- Upright between two equipment shelves in the body of an indoor robot; four stand on each of two storeys.
- Clear height between the shelves' faces: 177.48 mm on both storeys.
- One M6 × 16 screw comes through each shelf, which is 3.04 mm thick, into the post's end.
- Load: a shopper's push on the robot's mast reaches the shelves as about 140 N sideways, shared by four posts. The weight above is under 200 N.
- Brackets may be added along it later.
- 1,600 a year, so seconds of work count.

With 1,600 a year, the cheapest post is a stock profile that needs only a saw cut and two threads. I take 20 × 20 mm T-slot section in 6063-T6. Its core hole is already the tapping size for M6, so nothing has to be drilled, and its slots take later brackets.

The post is 177.48 mm long and tapped 16 mm deep at both ends. After the shelf's 3 mm the screw reaches 13 mm into the thread, about two diameters.

Sideways each post takes 140 / 4 = 35 N. Held at both ends, it bends by 35 × 177.5 / 2 = 3,100 N mm. The section's modulus is about 750 mm³, so the stress is near 4 MPa. Strength doesn't decide the size; a flat end wide enough to stand square on the shelf does.

CAD program (OpenSCAD, mm):

```openscad
/* Long post. */

$fn = 96;

STRIP_LOW = 262;
PITCH = 1;  // M6
MID_Z = 439.48;
POST = 20;
POST_THREAD = 16;
LONG_POST = MID_Z - STRIP_LOW;
eps = 0.01;

// A polygon with all its corners, inner and outer, rounded.
module rounded(points, radius) {
    offset(r = -radius)
        offset(r = 2 * radius)
            offset(delta = -radius)
                polygon(points);
}

// 20 x 20 T-slot profile, slot 6, with the core hole of an M6 thread.
module post_section() {
    difference() {
        offset(r = 1.5)
            square(POST - 2 * 1.5, center = true);
        for (a = [0 : 90 : 270])
            rotate(a)
                rounded([
                    [4.5, -3.2], [6.8, -5.5], [8.2, -5.5], [8.2, -3], [11, -3],
                    [11, 3], [8.2, 3], [8.2, 5.5], [6.8, 5.5], [4.5, 3.2]
                ], 0.5);
        circle(d = 6 - PITCH);
    }
}

length = LONG_POST;

difference() {
    linear_extrude(length)
        post_section();

    // Threaded sockets in both ends
    for (z = [-eps, length - POST_THREAD])
        translate([0, 0, z])
            cylinder(d = 6, h = POST_THREAD + eps);
}
```
